A tower of 40 mm square tube, 330 mm high, stands on one of two flat rails of a welding fixture and has to be steadied from the other. Taking the fixture's middle and the rails' top as datum, the rails are 40 mm wide and centred 170 mm either side. Between them lie two work tubes of up to 45 mm, centred 72 mm either side and 17 mm up, which must stay free. The tower's head may be pushed with 200 N in the direction across the rails. The fixture is turned over in use. One brace per fixture makes 20 a year.

A strut at 45° steadies the tower and needs only one saw setting for both ends. It is S235 square tube, 30 × 30 × 3 mm and 431 mm long on its axis, mitred at both ends and welded. It meets the tower 305 mm up.

The force in it is 200 × 330 / 305 × √2 = 306 N, which is about 1 MPa, so the section is chosen for easy welding. The brace passes over the work and clears the nearer 45 mm tube by 9 mm. It also bars the way up: work that lies beneath it cannot be lifted straight out. Nor can it be slid out endways once the tubes are joined into a frame, as the crosspieces strike the locators, which stand between the tubes and 70 mm above the rails. So the brace as drawn traps the frame, and the work is not free. Instead of being welded in, it must be held by a bolt through each end, to lugs welded on the rail and the tower, and be taken off before the frame is lifted out.

That angle has a price. The foot is 42 mm long and centred 155 mm from the middle, so its inner 16 mm hang past the rail's edge. The weld runs on the part that bears.

CAD program (FreeCAD, mm):

```python
"""Tower brace. Square tube with both ends mitred at 45 degrees; the length is its axis.

The origin is the middle of the foot, on the rail's top and 155 from the fixture's middle; z runs up along the sloping tube to the tower.
"""

import math
import FreeCAD as App
import Part
from FreeCAD import Vector


def rounded_bar(side, radius, z0, z1):
    bar = Part.makeBox(side, side, z1 - z0, Vector(-side / 2, -side / 2, z0))
    return bar.makeFillet(radius, [e for e in bar.Edges if e.BoundBox.ZLength > 1])


def square_tube(side, wall, z0, z1):
    outer = rounded_bar(side, 2 * wall, z0, z1)
    inner = rounded_bar(side - 2 * wall, wall, z0, z1)
    return outer.cut(inner)


brace_reach = 305
side = 30
wall = 3
length = brace_reach * math.sqrt(2)

tube = square_tube(side, wall, -side, length + side)
corners = [(-side, side), (side, -side), (side, length + side), (-side, length - side)]
points = [Vector(x, -side, z) for x, z in corners]
mitred = Part.Face(Part.makePolygon(points + points[:1])).extrude(Vector(0, 2 * side, 0))

result = tube.common(mitred)
Part.show(result)
```
